- Closes the charging socket of a pool robot under 2.5 m of water. The owner removes it by hand for every charge.
- Socket, measured up from the top of its flange: an O-ring of 22 × 2 mm in a groove of 22.4 mm diameter, centred at 1.3 mm; then an M24 × 2 external thread up to 7.5 mm; then a tower up to 19 mm across, ending at 20.5 mm.
- The flange is 29 mm across.
- The owner should see drops on the contacts before opening it.
- A 1.6 mm cord keeps it from getting lost and must let it turn.
- Wet fingers, sun, chlorinated or salt water, falls onto tiles.
- 30,000 a year.

Seeing the contacts calls for a clear part, and falls onto tiles rule out brittle acrylic, so the cap is polycarbonate. It is to be moulded on a core that unscrews from the thread. The crests of an M24 × 2 thread leave only 21.8 mm, so a bore of 22.6 mm behind the thread, narrowing to 22 mm, would trap the core. This bore is therefore 21.6 mm at the thread and 21 mm at the closed end, which still clears the sides of the tower by 1 mm.

The seal works radially. A counterbore of 25.6 mm over the 22.4 mm groove leaves 1.6 mm for the 2 mm ring, a squeeze of 20 % however tightly the owner turns. At 2.5 m, water presses the cap on with 515 mm² × 0.025 MPa = 13 N, so the thread only has to hold it in place. About two turns engage.

The inside is 22 mm deep and clears the end of the tower by 1.5 mm. The mouth is 30 mm across and covers the flange. Twenty ribs, about 0.7 mm proud, give wet fingers a hold. A round stud of 3.5 mm on the closed end takes the cord. From a plain stud, an eye loose enough to turn would slip off, and the cap could get lost. The stud therefore has a head 5 mm across and 1 mm thick above its 2 mm neck, shaped by two small slides. An elastic eye on the cord then stretches over the head and turns on the neck.

The model, in CadQuery:

```python
"""Cap. z = 0 is its mouth; the counterbore squeezes the socket's O-ring by 20 %, and a moulded M24 x 2 thread follows."""

from math import radians, tan
import cadquery as cq

DRAFT = 1
SOCKET_D = 24
CAP_D = 30
CAP_L = 24
CAP_RIBS = 20


def slope(angle):
    return tan(radians(angle))


def rib(x0, x1, y0, y1, root, tip, draft=DRAFT):
    """A block along z with these sizes at its tip, wider at its root."""
    grow = abs(tip - root) * slope(draft)
    return (
        cq.Workplane("XY", origin=((x0 + x1) / 2, (y0 + y1) / 2, root))
        .rect(x1 - x0 + 2 * grow, y1 - y0 + 2 * grow)
        .workplane(offset=tip - root)
        .rect(x1 - x0, y1 - y0)
        .loft(ruled=True)
    )


cap = (
    cq.Workplane("XZ")
    .polyline([
        (SOCKET_D / 2 + 1.2, 0), (CAP_D / 2, 0), (CAP_D / 2 - 0.1, 3), (CAP_D / 2 - 0.8, 3.5), (CAP_D / 2 - 1.2, CAP_L - 1.5),
        (CAP_D / 2 - 2.7, CAP_L), (0, CAP_L), (0, CAP_L - 2),
        (SOCKET_D / 2 - 1.5, CAP_L - 2), (SOCKET_D / 2 - 1.2, 9),  # narrower than the thread's crests, so that the core unscrews
        (SOCKET_D / 2, 9), (SOCKET_D / 2 + 0.08, 3.2), (SOCKET_D / 2 + 0.8, 2.8),
        (SOCKET_D / 2 + 0.84, 0.5),
    ])
    .close()
    .revolve(360, (0, 0), (0, 1))
)

grip = rib(CAP_D / 2 - 1.7, CAP_D / 2 - 0.45, -0.6, 0.6, 2.5, CAP_L - 2)
for k in range(CAP_RIBS):
    cap = cap.union(grip.rotate((0, 0, 0), (0, 0, 1), 360 * k / CAP_RIBS))

# stud of the tether: neck and head
cap = cap.union(cq.Workplane("XY", origin=(0, 0, CAP_L - 1)).circle(3.5 / 2).extrude(3))
cap = cap.union(cq.Workplane("XY", origin=(0, 0, CAP_L + 2)).circle(5 / 2).extrude(1))

result = cap
```
